- Carries one jaw of a log grapple and the base of the cylinder that shuts it.
- Datum: one outer face of the jaw, which is 228 mm wide. Its sides, each 16 mm thick, are bored to suit the pin.
- Bushes 20 mm long, in the head: 16.5–36.5, 54–74, 154–174 and 191.5–211.5 mm.
- The same bushes, in the cylinder's eye: 74.5–94.5 and 133.5–153.5 mm.
- Loads: 22 kN from the cylinder, and up to 13.3 kN on each jaw side.
- The pin must stay still in the jaw, so that only the bushes wear. A straight stop edge on the jaw lies 14.8 mm from its axis.
- It must draw out from one side.
- 300 a year, outdoors, greased.

The cylinder bends the pin between its own bushes and the head's: 11 kN × 20.5 mm = 225 N m. A 25 mm shank then sees 147 MPa; 20 mm would see 287 MPa, with the jaw's load still to come. With both I estimate 270 MPa, to be tested, so it is 25 mm in 42CrMo4, turned, surface hardened and ground to run in bronze.

One end has a 35 mm head, 7 mm thick, with a flat 14.5 mm from the axis. The flat meets the stop edge after 0.3 mm and keeps the pin from turning.

The shank is 228.5 mm long and steps down to an M16 thread. The nut tightens a washer against that step, not against the jaw, so the sides aren't squeezed. A 2 mm land centres the washer, and a round neck under the head lets the grinding wheel run out.

The model, in FreeCAD:

```python
"""Outer pivot pin."""

import math

import FreeCAD as App
import Part
from FreeCAD import Vector

RUN = 0.05  # running clearance, taken off the shaft
END_PLAY = 0.5
LEAD = 0.5  # lead-in chamfer
OUTER_PIN_D = 25  # it also takes the cylinder's push, midway between the tines
PIN_COLLAR, PIN_HEAD_H, PIN_FLAT = 5, 7, 2  # the head's rim and its flat stand that far off the shank
PIN_THREAD = 16
PIN_THREAD_L = 25
PIN_LAND, PIN_RELIEF_D, PIN_RELIEF_L = 2, 13, 3  # the land centres the washer
PIN_NECK_R = 1  # the grinding wheel's run-out
OUTER_W = 228

width = OUTER_W
d = OUTER_PIN_D

shank, head_d = width + END_PLAY, d + 2 * PIN_COLLAR
head_r, shank_r, thread_r, relief_r = head_d / 2, (d - RUN) / 2, PIN_THREAD / 2, PIN_RELIEF_D / 2
end = shank + PIN_THREAD_L
relief = shank + PIN_LAND

# the neck's arc is centred on the nominal diameter, just outside the shank
neck_h = math.sqrt(PIN_NECK_R**2 - (d / 2 - shank_r)**2)
neck_bottom = Vector(shank_r, 0, PIN_NECK_R - neck_h)
neck_top = Vector(shank_r, 0, PIN_NECK_R + neck_h)
neck = Part.Arc(neck_bottom, Vector(d / 2 - PIN_NECK_R, 0, PIN_NECK_R), neck_top)

# half section, from the top of the neck round to its bottom
outline = Part.makePolygon([
    neck_top,
    Vector(shank_r, 0, shank - LEAD),
    Vector(shank_r - LEAD, 0, shank),
    Vector(thread_r, 0, shank),
    Vector(thread_r, 0, relief),
    Vector(relief_r, 0, relief),
    Vector(relief_r, 0, relief + PIN_RELIEF_L),
    Vector(thread_r, 0, relief + PIN_RELIEF_L),
    Vector(thread_r, 0, end - 1.5),
    Vector(thread_r - 1.5, 0, end),
    Vector(0, 0, end),
    Vector(0, 0, -PIN_HEAD_H),
    Vector(head_r - 1, 0, -PIN_HEAD_H),
    Vector(head_r, 0, -PIN_HEAD_H + 1),
    Vector(head_r, 0, 0),
    Vector(shank_r, 0, 0),
    neck_bottom,
])
profile = Part.Face(Part.Wire(outline.Edges + [neck.toShape()]))
pin = profile.revolve(Vector(0, 0, 0), Vector(0, 0, 1), 360)

# flat on the head
pin = pin.cut(Part.makeBox(head_d, head_d, PIN_HEAD_H,
                           Vector(d / 2 + PIN_FLAT, -head_d / 2, -PIN_HEAD_H)))

result = pin
Part.show(result)
```
